- This is the rear left leg of a glass door cabinet that stands against a wall. The back and the left side of the cabinet are both framed panels, and they meet in it.
- Measure from its foot and its outer faces, back and left.
- Back rails: tenons 7.8 thick with round edges, 25 long, centred 12.5 in from the back; heights 43.8 and 27.8, centred 78 and 1264 up.
- Side rails: the same thickness and length, centred 12.5 in from the left; heights 43.8 and 77.8, centred 58 and 1239 up.
- Each pair of rails frames a 12 mm panel with a tongue 7.8 thick and 9 deep, in line with the tenons. The back panel must keep the cabinet square.
- Shelf corners are notched 50.5 from both outer faces, with a radius of 6.
- The top lies 1290 above the foot.
- A felt pad 40 x 40 x 5 is stuck under the foot.
- Loads: 400 N from the cabinet's weight and contents, and 250 N down through the upper back rail when a wall strap stops the cabinet from tipping.
- One per cabinet, 300 a year; the floor is mopped.

Two panels meet here, so the post needs a groove in each inner face as well as four mortises. All of them are 8 wide and centred 12.5 from the outer faces, so one cutter and one fence setting serve for everything.

The grooves are 10 deep for tongues of 9. The tongue can then be glued along its whole height without bottoming, and that long glue line lets the back hold the cabinet square. Each groove runs from one mortise to the next and stops there, so the foot stays solid.

The mortises are 26 deep. A 50 x 50 section keeps those from the back and the side about 10 apart.

I choose mahogany, crosscut to 1290 from planed stock, because a foot of MDF would swell on a mopped floor. The inner corner has a radius of 6 to clear the notched shelves.

CAD program (FreeCAD, mm):

```python
"""Left back post. It stands on z = 0, centred on x = y = 0: its left face is at x = -25 and its back face at y = 25."""

import FreeCAD as App
import Part
from FreeCAD import Vector

POST, POST_R = 50, 6  # the inner corner is rounded to suit the boards' notches
STOCK = 25  # thickness of rails and doors
PAD_T = 5  # felt under the foot; the heights of the rails below are from the floor
SILL, OPENING_H, MIDDLE_H, HEAD_H = 85, 535, 40, 100
DECK_Z = SILL + OPENING_H + MIDDLE_H
EAVES = DECK_Z + OPENING_H + HEAD_H
BOTTOM_RAIL = (35, SILL)
HEAD_RAIL = (EAVES - HEAD_H, EAVES)
LOWER_BACK_RAIL = (55, 115)
UPPER_BACK_RAIL = (EAVES - 50, EAVES)
LOWER_SIDE_RAIL = (BOTTOM_RAIL[0], 95)
UPPER_SIDE_RAIL = HEAD_RAIL
BACK_RAILS = (LOWER_BACK_RAIL, UPPER_BACK_RAIL)
SIDE_RAILS = (LOWER_SIDE_RAIL, UPPER_SIDE_RAIL)
PANEL_EDGES = (LOWER_BACK_RAIL[1], UPPER_BACK_RAIL[0], LOWER_SIDE_RAIL[1], UPPER_SIDE_RAIL[0])
JOINT = 8
MORTISE = 26
SHOULDER, END_SHOULDER = 6, 12  # beside a tenon; more where the mortise is near an end
GROOVE = 10


def tenon_span(rail):
    """The heights of the centres of a tenon's round edges, and so of its mortise's round ends."""
    under, over = (GROOVE if z in PANEL_EDGES else END_SHOULDER if z == EAVES else SHOULDER for z in rail)
    return rail[0] + under + JOINT / 2, rail[1] - over - JOINT / 2


def post_slots(rails):
    """From, to and depth of the mortises in one face of a post, and of the groove for the panel between the rails."""
    slots = [(low - PAD_T, high - PAD_T, MORTISE) for low, high in map(tenon_span, rails)]
    slots.append((slots[0][1], slots[1][0], GROOVE))
    return slots


def make_slot(origin, inward, low, high, depth):
    """An upright round-ended slot, sunk from the face at origin in the direction inward."""
    bottom = origin + Vector(0, 0, low)
    top = origin + Vector(0, 0, high)
    up = Vector(0, 0, JOINT / 2)
    side = inward.cross(up)
    outline = Part.Wire([
        Part.Arc(bottom + side, bottom - up, bottom - side).toShape(),
        Part.LineSegment(bottom - side, top - side).toShape(),
        Part.Arc(top - side, top + up, top + side).toShape(),
        Part.LineSegment(top + side, bottom + side).toShape(),
    ])
    return Part.Face(outline).extrude(inward * depth)


line = (POST - STOCK) / 2
across = (Vector(POST / 2, line, 0), Vector(-1, 0, 0))
along = (Vector(-line, -POST / 2, 0), Vector(0, 1, 0))

part = Part.makeBox(POST, POST, EAVES - PAD_T, Vector(-POST / 2, -POST / 2, 0))
inner_corner = [
    e for e in part.Edges
    if all(abs(v.X - POST / 2) < 1e-6 and abs(v.Y + POST / 2) < 1e-6 for v in e.Vertexes)
]
part = part.makeFillet(POST_R, inner_corner)
for (origin, inward), rails in ((across, BACK_RAILS), (along, SIDE_RAILS)):
    for low, high, depth in post_slots(rails):
        part = part.cut(make_slot(origin, inward, low, high, depth))

result = part.removeSplitter()
Part.show(result)
```
